In a robot's shoulder, a servo motor stands under a strain-wave reducer. This part carries the motor and holds it in line with the reducer and the base.

Datum: the reducer's mounting face, z up, in mm.
- Reducer above: 110 outside, pilot recess 72, twelve M4 screws on a 102 circle, driven from above. Its input hub, 28 across, reaches down to z = -8 and stands there on the motor shaft's collar.
- Motor below: 60 square flange, pilot 50 x 3, four M5 screws on a 70 circle; the collar is 8 above the flange, and the shaft has its own seal.
- Base: flat roof at z = -10, bore 88, and threads for the same twelve screws.
- The reducer is full of grease, which must reach neither motor nor base.
- Reaction torque: 98 N m at the peak.
- 1,000 a year.

Three centrings must share one axis: reducer, motor and base. That makes this a turned part. 6061-T6 cuts fast and takes the motor's threads.

The hub ends at z = -8 and the collar stands 8 mm above the motor's flange, so the motor's seat lies at -16. The 112 mm rim is 10 mm thick and is clamped between reducer and roof. Below it a spigot of 87.96 mm enters the base's bore by 6 mm; above, one of 71.96 mm centres the reducer. The middle bore of 32 mm clears the hub by 2 mm all round.

The twelve long screws pass through 4.5 mm holes, so their clamping carries the 98 N m by friction.

Each face has a groove 1.15 mm deep for a 1.5 mm O-ring, a squeeze of 23 %. The upper ring lies inside the screw circle. The motor's M5 threads are blind, so grease cannot creep down them. What runs down the middle bore is held back by the motor's shaft seal.

The part in FreeCAD (millimetres):

```python
"""Shoulder motor plate."""

import math
import FreeCAD as App
import Part
from FreeCAD import Vector


def polar(radius, angle, about=(0, 0)):
    return (about[0] + radius * math.cos(math.radians(angle)), about[1] + radius * math.sin(math.radians(angle)))


def ring_of(count, circle, start=0, about=(0, 0)):
    """Evenly spaced points on a bolt circle."""
    return [polar(circle / 2, start + 360 * k / count, about) for k in range(count)]


def rise(run, angle):
    return run * math.tan(math.radians(angle))


PITCH = {3: 0.5, 4: 0.7, 5: 0.8, 6: 1.0, 8: 1.25, 10: 1.5}
TAP_DRILL = {3: 2.5, 4: 3.3, 5: 4.2, 6: 5.0, 8: 6.8, 10: 8.5}
CLEAR = {3: 3.4, 4: 4.5, 5: 5.5, 6: 6.6, 8: 9.0, 10: 11.0}
DRILL_POINT = 140
LEAD_IN, PILOT_PLAY = 0.5, 0.04  # chamfer of bores and spigots; what comes off a spigot
CORD, GROOVE_W, GROOVE_DEPTH = 1.5, 2.38, 1.15  # O-rings and their grooves
SHOULDER_SERVO = dict(pilot=50, pilot_h=3, screw=5, holes=ring_of(4, 70, 45))
SHOULDER_GEAR = dict(pilot=72, screw=4, ring_holes=ring_of(12, 102, 15), ring_seal=84)
MOTOR_SETBACK = 16
GEAR_PILOT_H = 2
HUB_BORE = 32
MOTOR_SEAL = 54
BASE_BORE = 88
MOTOR_PLATE_D, MOTOR_PLATE_T = 112, 10
FLIP = App.Rotation(Vector(1, 0, 0), 180)


def at(points, z=0, flip=False):
    """Places at the points, at height z; flipped ones look down."""
    return [App.Placement(Vector(x, y, z), FLIP if flip else App.Rotation()) for x, y in points]


def turned(*outline):
    """A solid of revolution about Z from (radius, z) corners."""
    points = [Vector(r, 0, z) for r, z in outline]
    profile = Part.Face(Part.makePolygon(points + points[:1]))
    return profile.revolve(Vector(0, 0, 0), Vector(0, 0, 1), 360)


def rod(d, low, high):
    return Part.makeCylinder(d / 2, high - low, Vector(0, 0, low))


def drill_depth(d, depth):
    """The full diameter under a blind thread goes three pitches deeper."""
    return depth + 3 * PITCH[d]


def tapped(d, depth):
    """A blind tapped hole, from z = 0 down."""
    r, deep = TAP_DRILL[d] / 2, drill_depth(d, depth)
    return turned((0, 0), (d / 2, 0), (d / 2, -depth), (r, -depth), (r, -deep), (0, -deep - rise(r, 90 - DRILL_POINT / 2)))


def seal_groove(bore):
    """The groove for an O-ring of that bore, from z = 0 down."""
    r = (bore + CORD) / 2
    return turned((r - GROOVE_W / 2, 0), (r + GROOVE_W / 2, 0), (r + GROOVE_W / 2, -GROOVE_DEPTH), (r - GROOVE_W / 2, -GROOVE_DEPTH))


def cut(body, tool, places):
    """Takes the tool out of the body, at each place."""
    return body.cut([tool.transformed(place.toMatrix()) for place in places])


def gear_seat(gear):
    """The face under a strain wave gear, with the spigot that centres it, from z = 0 up."""
    r = (gear["pilot"] - PILOT_PLAY) / 2
    return [(r, 0), (r, GEAR_PILOT_H - LEAD_IN), (r - LEAD_IN, GEAR_PILOT_H)]


def motor_plate_outline():
    """(radius, z) corners; z = 0 is the face under the gear."""
    spigot, rim, bore, pilot = (BASE_BORE - PILOT_PLAY) / 2, MOTOR_PLATE_D / 2, HUB_BORE / 2, SHOULDER_SERVO["pilot"] / 2
    low, recess = -MOTOR_SETBACK, -MOTOR_SETBACK + SHOULDER_SERVO["pilot_h"] + 0.5
    return [(bore, GEAR_PILOT_H), *gear_seat(SHOULDER_GEAR)[::-1], (rim - LEAD_IN, 0), (rim, -LEAD_IN), (rim, -MOTOR_PLATE_T), (spigot, -MOTOR_PLATE_T),
            (spigot, low + LEAD_IN), (spigot - LEAD_IN, low), (pilot + LEAD_IN, low), (pilot, low + LEAD_IN), (pilot, recess), (bore, recess)]


plate = turned(*motor_plate_outline())
plate = plate.cut(seal_groove(SHOULDER_GEAR["ring_seal"]))
plate = cut(plate, seal_groove(MOTOR_SEAL), at([(0, 0)], -MOTOR_SETBACK, flip=True))
plate = cut(plate, rod(CLEAR[SHOULDER_GEAR["screw"]], -MOTOR_PLATE_T, 0), at(SHOULDER_GEAR["ring_holes"]))
plate = cut(plate, tapped(SHOULDER_SERVO["screw"], 9), at(SHOULDER_SERVO["holes"], -MOTOR_SETBACK, flip=True))

result = plate
Part.show(result)
```
